A worm on the table drive of a gear hobbing machine turns this 20-tooth wheel, which passes the motion to the feed gears. The hardened worm is right-hand, single-start, module 4 and 72 mm in pitch diameter, with its axis 76 mm below the wheel's and level with the middle of the wheel's seat, which is 30 mm in diameter and 28 mm long between a shoulder and a circlip, with an 8 mm key. The wheel goes in with its shaft, endwise from the front, when the worm is already in place; it carries up to 41 N m under an oil drip, and 60 are made a year.

Assembly decides the tooth form. A throated wheel wraps its worm and has to enter from the side, but this one arrives endwise with its shaft. So it has straight-through helical teeth at the worm's lead angle, 4/72 or 3.2 degrees, and is screwed into mesh along its axis.

The price is contact near a point instead of along lines. At 41 N m the teeth carry 41,000 / 40 = 1.0 kN. Even if only a third of the 28 mm width bears, root stress is about 1,000 / (9.3 x 4) x 3 = 80 MPa, which the bronze can carry. Wear is still to be tested.

CuSn12 runs well on a hardened worm and is the piece meant to wear. The disc fills its 28 mm seat, so shoulder and circlip locate it without spacers. It is turned from cast bar, broached for the key and hobbed; about 16 mm of metal remains between keyway and tooth root.

The part in FreeCAD (millimetres):

```python
"""Take-off wheel."""

import FreeCAD as App
import Part
from FreeCAD import Vector
from math import acos, cos, degrees, pi, radians, sin, tan

PZ = Vector(0, 0, 1)
SIDES = (-1, 1)
SLIP = 0.02
WORM_M = 4
TAKE_OFF_D = 72
TAKE_OFF_TEETH = 20
TAKE_OFF_WIDTH = 28
FEED_BORE = 30
PRESSURE = radians(20)
BACKLASH = 0.08
KEY_SIZES = [(65, (20, 12, 7.5, 4.9, 36)), (44, (14, 9, 5.5, 3.8, 45)), (38, (12, 8, 5, 3.3, 36)), (30, (10, 8, 5, 3.3, 25)), (22, (8, 7, 4, 3.3, 22))]


def polar(r, angle):
    return Vector(r * cos(radians(angle)), r * sin(radians(angle)), 0)


def arc(start, middle, end):
    return Part.Arc(start, middle, end).toShape()


def key_section(d):
    """DIN 6885: width, height, depth in the shaft, depth in the hub, and the length used here."""
    return next(row for over, row in KEY_SIZES if d > over)


def keyed_bore(shape, d, length):
    width, _, _, depth, _ = key_section(d)
    width += SLIP
    shape = shape.cut(Part.makeCylinder(d / 2, length, Vector(0, 0, -length / 2)))
    return shape.cut(Part.makeBox(d / 2 + depth, width, length, Vector(0, -width / 2, -length / 2)))


def half_tooth(m, z, r, backlash=BACKLASH):
    """Half the angle that a 20 degree involute tooth takes at radius r, less its share of the backlash."""
    base = m * z / 2 * cos(PRESSURE)
    rolled = acos(base / max(r, base))
    return (pi / 2 - backlash / 2) / z + tan(PRESSURE) - PRESSURE - tan(rolled) + rolled


def gear_section(m, z):
    """A toothed outline with one tooth on +x, and the fillet that the hob leaves at the root."""
    root, tip = m * (z / 2 - 1.25), m * (z / 2 + 1)
    start = m * z / 2 * cos(PRESSURE)
    foot = 0.3 * m
    low, middle = root + (start - root) / 4, (start + tip) / 2

    def flank(r, side, tooth, wider=0):
        return polar(r, 360 * tooth / z + side * degrees(half_tooth(m, z, r) + wider / r))

    edges = []
    for k in range(z):
        edges += [
            arc(flank(root, -1, k, foot), flank(low, -1, k, foot / 3), flank(start, -1, k)),
            arc(flank(start, -1, k), flank(middle, -1, k), flank(tip, -1, k)),
            arc(flank(tip, -1, k), polar(tip, 360 * k / z), flank(tip, 1, k)),
            arc(flank(tip, 1, k), flank(middle, 1, k), flank(start, 1, k)),
            arc(flank(start, 1, k), flank(low, 1, k, foot / 3), flank(root, 1, k, foot)),
            arc(flank(root, 1, k, foot), polar(root, 360 * (k + 0.5) / z), flank(root, -1, k + 1, foot)),
        ]
    return Part.Wire(edges)


def helical_teeth(m, z, width, worm_d):
    """The rim, about z = 0, of a lightly loaded wheel that slides into mesh along its axis: right-hand teeth at the worm's lead angle."""
    twist = degrees(width / worm_d / z)
    section = gear_section(m, z)
    ends = [section.rotated(Vector(0, 0, 0), PZ, s * twist).translated(PZ * (s * width / 2)) for s in SIDES]
    return Part.makeLoft(ends, True, True)


wheel = helical_teeth(WORM_M, TAKE_OFF_TEETH, TAKE_OFF_WIDTH, TAKE_OFF_D)
wheel = keyed_bore(wheel, FEED_BORE, TAKE_OFF_WIDTH)

result = wheel
Part.show(result)
```
